Please design the carrier for a chiller's mains parts. It must shield them from a tank on the left and cold hoses behind. Datum: cabinet centreline, case front, deck top.

- Four M4 supports, tops at z 10: (22, 82), (138, 30), (22, 175), (138, 232).
- Power supply plate, M4: x 17.5 and 106.5, y 44; two M3 heads under it, 5.5 wide, at x 34.5 and 89.5.
- Relay, M4: x 48.2 and 95.8, y 100. It sheds about 3.5 W through its base.
- Contactor, M4: x 36 and 96, y 145.
- Terminal strip, ST2.9: x 92, y 170.5 and 239.5.
- Cable grommets for 20 holes: below at (35, 205); rearward at x 16, z 57 and x 118, z 37.
- An evaporator stay meets the rear side at y 250, M4 at x 26, z 132, and pulls with 40 N.

Room: x −9 to 151, y 3 to 257, z to 209. Yearly need: 1,000.

Water can come from the left and from behind, so the tray has a floor and two walls, 180 mm high, on just those sides. Front and right stay open for hands and wires. Where the two walls meet, both run on above the bends: the rear wall 5 mm further left, to x −8.5, and the left wall 2.5 mm further back, to y 247.5. So the rear wall covers the left one's end, with a gap of 0.5 mm. Walls no longer than their bends would leave a slit 3 mm wide each way over their full height, and a leak could spray through it onto the contactor. Only the bends' relief stays open, 5 mm square and up to 3 mm above the floor, far below the contactor's tabs. The rear wall is folded first, because it must go past square to spring back, and the left wall would stand in its way.

I choose aluminium 5052, 2 mm thick, laser cut and bent. It spreads the relay's 3.5 W over the floor and needs no coating. The supports hold the floor 10 mm above the deck, so water lying there does not reach it.

Relay, contactor and supply plate screw into press-in nuts in 5.4 mm holes, so each comes off from above. Two 8 mm holes give room to the M3 heads under the supply plate. The terminal strip's screws cut into 2.3 mm holes.

The rear wall stands at y 250, where the evaporator's stay meets it, with a 5 mm hole for its screw. Wires leave through three 20 mm grommet holes, one in the floor and two in the rear wall.

CAD program (FreeCAD, mm):

```python
"""Electrics tray. Holds the mains parts clear of the deck, and walls them off from tank and hoses.
Here z = 0 is the ground, 348 mm below the deck's top; x and y start at the brief's datum."""

import math

import FreeCAD as App
import Part
from FreeCAD import Vector

X, Y, Z = Vector(1, 0, 0), Vector(0, 1, 0), Vector(0, 0, 1)
BOTH = (-1, 1)
PLATE = 2
THICK = 3
DECK_Z = 348
WIDE_M4 = 5
CLINCH_HOLE = 5.4
GROMMET = 20
EVAP_AT = Vector(69, 300, 450.5)
EVAP = (38, 73, 191)
FOAM = 6
BRACKET_X = EVAP_AT.x - EVAP[0] / 2 - FOAM
BRACKET_W = 36
BRACKET_H = 150
BRACKET_HOLE = 18
TRAY_XS, TRAY_YS, TRAY_WALL, TRAY_STAND = (-8.5, 150), (14, 250), 180, 12
TRAY_Z = DECK_Z + TRAY_STAND
CORNER_GAP = 0.5  # between the left wall's end and the rear wall
PSU_AT = Vector(62, 44, TRAY_Z + THICK)
RELAY_AT = Vector(72, 100, TRAY_Z)
CONTACTOR_AT = Vector(66, 145, TRAY_Z)
STRIP_AT = Vector(92, 205, TRAY_Z)
GROMMET_AT = Vector(35, 205, TRAY_Z)
RELAY_HOLES = 47.6
CONTACTOR_HOLES = 60
STRIP_HOLES = 69
PSU = (78, 51, 28)
PSU_HOLES = 55
CARRIER_EAR = 11


def behind(points, stack):
    """The same places on the far face of a stack of sheets."""
    return [p - Z * stack for p in points]


STAY_SCREW = Vector(BRACKET_X - BRACKET_HOLE, TRAY_YS[1] - PLATE, DECK_Z + BRACKET_H - BRACKET_W / 2)
TRAY_SCREWS = [Vector(x, y, TRAY_Z) for x, y in ((22, 82), (138, 30), (22, 175), (138, 232))]
RELAY_SCREWS = [middle + Vector(s * apart / 2, 0, 3) for middle, apart in ((RELAY_AT, RELAY_HOLES), (CONTACTOR_AT, CONTACTOR_HOLES)) for s in BOTH]
CARRIER_SCREWS = [PSU_AT + Vector(s * (PSU[0] + CARRIER_EAR) / 2, 0, 0) for s in BOTH]
TRAY_NUTS = behind(CARRIER_SCREWS, THICK + PLATE) + behind(RELAY_SCREWS, 3 + PLATE)
PSU_SCREWS = [PSU_AT + Vector(s * PSU_HOLES / 2, 0, -THICK) for s in BOTH]
STRIP_SCREWS = [STRIP_AT + Vector(0, s * STRIP_HOLES / 2, 6) for s in BOTH]
WALL_GROMMETS = [Vector(16, TRAY_YS[1], 405), Vector(118, TRAY_YS[1], 385)]


def holes(points, d, depth=12, axis=Z):
    """Cylinders to cut, centred on the points."""
    return [Part.makeCylinder(d / 2, depth, p - axis * (depth / 2), axis) for p in points]


def flange(corner, out, along, t, leg, gap):
    """A flange folded up, with its outer face through the corner, bent at radius t."""
    def at(u, v):
        return corner + out * u + Z * v

    def bend(r):
        d = r * math.sqrt(0.5)
        return at(-2 * t + d, 2 * t - d)

    profile = Part.Wire([
        Part.makeLine(at(-gap, 0), at(-2 * t, 0)),
        Part.Arc(at(-2 * t, 0), bend(2 * t), at(0, 2 * t)).toShape(),
        Part.makeLine(at(0, 2 * t), at(0, leg)),
        Part.makeLine(at(0, leg), at(-t, leg)),
        Part.makeLine(at(-t, leg), at(-t, 2 * t)),
        Part.Arc(at(-t, 2 * t), bend(t), at(-2 * t, t)).toShape(),
        Part.makeLine(at(-2 * t, t), at(-gap, t)),
        Part.makeLine(at(-gap, t), at(-gap, 0)),
    ])
    return Part.Face(profile).extrude(along)


def tray(z, x0, x1, y0, y1, t, leg):
    """A sheet at height z with flanges up at x0 and y1, bent at radius t. The corner is relieved, and closed above its relief."""
    gap = 2 * t + 1
    xa, yb = x0 + gap, y1 - gap
    sheet = Part.makeBox(x1 - xa, yb - y0, t, Vector(xa, y0, z))
    left = flange(Vector(x0, y0, z), -X, Y * (yb - y0), t, leg, gap)
    back = flange(Vector(xa, y1, z), Y, X * (x1 - xa), t, leg, gap)
    # Above the relief both walls run on, and the rear one covers the left one's end
    left_end = Part.makeBox(t, gap - t - CORNER_GAP, leg - gap, Vector(x0, yb, z + gap))
    back_end = Part.makeBox(gap, t, leg - gap, Vector(x0, y1 - t, z + gap))
    return sheet.fuse(left).fuse(back).fuse(left_end).fuse(back_end).removeSplitter()


part = tray(TRAY_Z - PLATE, *TRAY_XS, *TRAY_YS, PLATE, TRAY_WALL)
cuts = holes(TRAY_SCREWS, WIDE_M4) + holes([STAY_SCREW], WIDE_M4, axis=Y)
cuts += holes(TRAY_NUTS, CLINCH_HOLE)
cuts += holes(PSU_SCREWS, 8)  # room for their heads
cuts += holes(STRIP_SCREWS, 2.3, 30)
cuts += holes([GROMMET_AT], GROMMET) + holes(WALL_GROMMETS, GROMMET, axis=Y)

result = part.cut(cuts)
Part.show(result)
```
